Riders raise, lower and remove a bicycle's seatpost by hand, so a quick-release lever must squeeze the seat tube on it. Design the collar between lever and tube. The datum is the tube's top end, on its axis.

- Tube: 60 mm outside, with a slit 5 mm wide and 32 mm deep from the top. The post in it is 55 mm across.
- The lever's cam draws on a 6 mm screw that crosses the collar's gap. The folded handle curves round the collar at 44 mm radius, ending about 132 degrees round from the gap.
- A key lock with an M12 x 1 body, 11 mm long, must shoot a 6 mm bolt across the outside of the handle's tip, to keep the post from theft.
- When lowered, the post's head, 59 mm across, lands on the collar.
- Hold 2.9 kN along the post over bumps, at a friction of 0.15.
- Rain and salt. 20,000 a year.

Friction sets the squeeze: 2.9 kN / (2π x 0.15) = 3.1 kN in the screw, or 154 MPa in an M6. The ring carries the same pull. It is 20 mm high with a 4.5 mm wall at the parting, thinning a little with the draft, which gives about 36 MPa.

The lock needs a solid lug well outside the ring, so I forge collar, screw lugs and lock lug together in 6061-T6, then machine and anodise them. The lock's thread lies 46 mm behind the axis and 42.5 mm to the side, which puts the bolt just outside the handle's tip. That stops only the handle: with a plain hex socket, the screw could still be slackened from its head and the post drawn out. I therefore fit an M6 x 35 button-head screw with a pinned socket, which an ordinary hex key doesn't fit. Its key goes with the bicycle, for setting the squeeze; a thief who brings a pinned key can still turn it.

The bore is 60.1 mm. At the top a 2 mm lip reaches in to 56 mm: it rests on the tube's end and sets the height, but clears the post. It also gives the post's head something to land on. A 5 mm slit lets the ring close, and the screw passes freely through 6.6 mm holes in both lugs. If the lugs' outer faces kept their 3 degree draft, the screw's head and the cam's seat would bear on a ridge at the parting, with the face falling away 0.4 mm at 8 mm from it. So each face is forged 0.5 mm proud at the ridge and milled flat, to 22 mm across both lugs. The flats reach 8.9 mm to either side of the parting, and the cam and its handle keep their place beside the lock.

The model, in FreeCAD:

```python
"""Seat collar. The origin is on the axis at the collar's mid-height, 8 mm below the tube's top end; z points up."""

import FreeCAD as App
import Part
from FreeCAD import Vector
from math import radians, sin, sqrt, tan

DRAFT = 3
SEAT_TUBE_D = 60
LUG_HALF = 11
FACING = 0.5  # milled off each lug's outer face, to take away its draft
LIP_H = 2
SLIT = 5
LOCK_AT = (-46, 42.5)
LOCK_LUG = 11
POST_D = 55

# it squeezes a slit tube; its lip lies on the tube's end, clear of what slides
bore = SEAT_TUBE_D + 0.1
wall = 4.5
height = 20
lip = POST_D + 1

half = height / 2
screw_x = round(sqrt((bore / 2 + wall) ** 2 - LUG_HALF ** 2) + 7)
inset = half * tan(radians(DRAFT))  # what the draft takes off each side at the top


def outline(corners, inset, z):
    """A closed wire through counterclockwise corners (x, y, radius), moved inwards by inset."""
    points = [Vector(x, y, z) for x, y, r in corners]
    bends = []
    for i, p in enumerate(points):
        r = corners[i][2]
        back = (points[i - 1] - p).normalize()
        ahead = (points[(i + 1) % len(points)] - p).normalize()
        inwards = (back + ahead).normalize()
        angle = back.getAngle(ahead) / 2
        turn = 1 if ahead.cross(back).z > 0 else -1  # -1 at a hollow corner
        tip = p + inwards * (turn * inset / sin(angle))
        if r > 0:
            r -= turn * inset
        start = tip + back * (r / tan(angle))
        middle = tip + inwards * (r / sin(angle) - r)
        end = tip + ahead * (r / tan(angle))
        bends.append((start, middle, end))

    edges = []
    for i, (start, middle, end) in enumerate(bends):
        edges.append(Part.LineSegment(bends[i - 1][2], start).toShape())
        if corners[i][2] > 0:
            edges.append(Part.Arc(start, middle, end).toShape())
    return Part.Wire(edges)


def drafted(corners):
    """The upper half of a block, narrowing from its outline at the parting."""
    return Part.makeLoft([outline(corners, 0, 0), outline(corners, inset, half)], True, True)


def slab(block, edge):
    """A forged or moulded block: it tapers both ways from the parting at its face, and has rounded edges."""
    top = [e for e in block.Edges if e.CenterOfMass.z > half - 0.01]
    upper = block.makeFillet(edge, top)
    return upper.fuse(upper.mirror(Vector(0, 0, 0), Vector(0, 0, 1)))


ring = Part.makeCone(bore / 2 + wall, bore / 2 + wall - inset, half)

lug_x0, lug_x1 = bore / 2 - 6, screw_x + 7
lug_y = LUG_HALF + FACING
lugs = drafted([
    (lug_x0, -lug_y, 0), (lug_x1, -lug_y, 3),
    (lug_x1, lug_y, 3), (lug_x0, lug_y, 0),
])

x, y = LOCK_AT
lock = drafted([
    (-22, 19, 0), (x + LOCK_LUG, 30, 4), (x + LOCK_LUG, y + 10, 4),
    (x, y + 10, 4), (x, 27, 10), (-27, 13, 0),
])

# The lugs are milled flat outside, up to the ring, for the screw's head and the cam's seat.
faced = Part.makeBox(3 * lug_x1, 2 * LUG_HALF, 2 * height, Vector(-1.5 * lug_x1, -LUG_HALF, -height))

blank = slab(ring, 1.5).fuse(slab(lugs, 1.5).common(faced)).fuse(slab(lock, 1.5)).removeSplitter()

seat = Part.makeCylinder(bore / 2, height - LIP_H, Vector(0, 0, -half))
mouth = Part.makeCylinder(lip / 2, height, Vector(0, 0, -half))
slit = Part.makeBox(screw_x + 8, SLIT, height, Vector(0, -SLIT / 2, -half))

# The screw is free in both lugs and threaded only in the cam's barrel, so that turning it sets the squeeze.
# Its socket is pinned, against theft.
screw = Part.makeCylinder(6.6 / 2, 2 * LUG_HALF, Vector(screw_x, -LUG_HALF, 0), Vector(0, 1, 0))

lock_bore = Part.makeCylinder(12 / 2, LOCK_LUG, Vector(x, y, 0), Vector(1, 0, 0))

result = blank.cut(seat).cut(mouth).cut(slit).cut(screw).cut(lock_bore).removeSplitter()
Part.show(result)
```
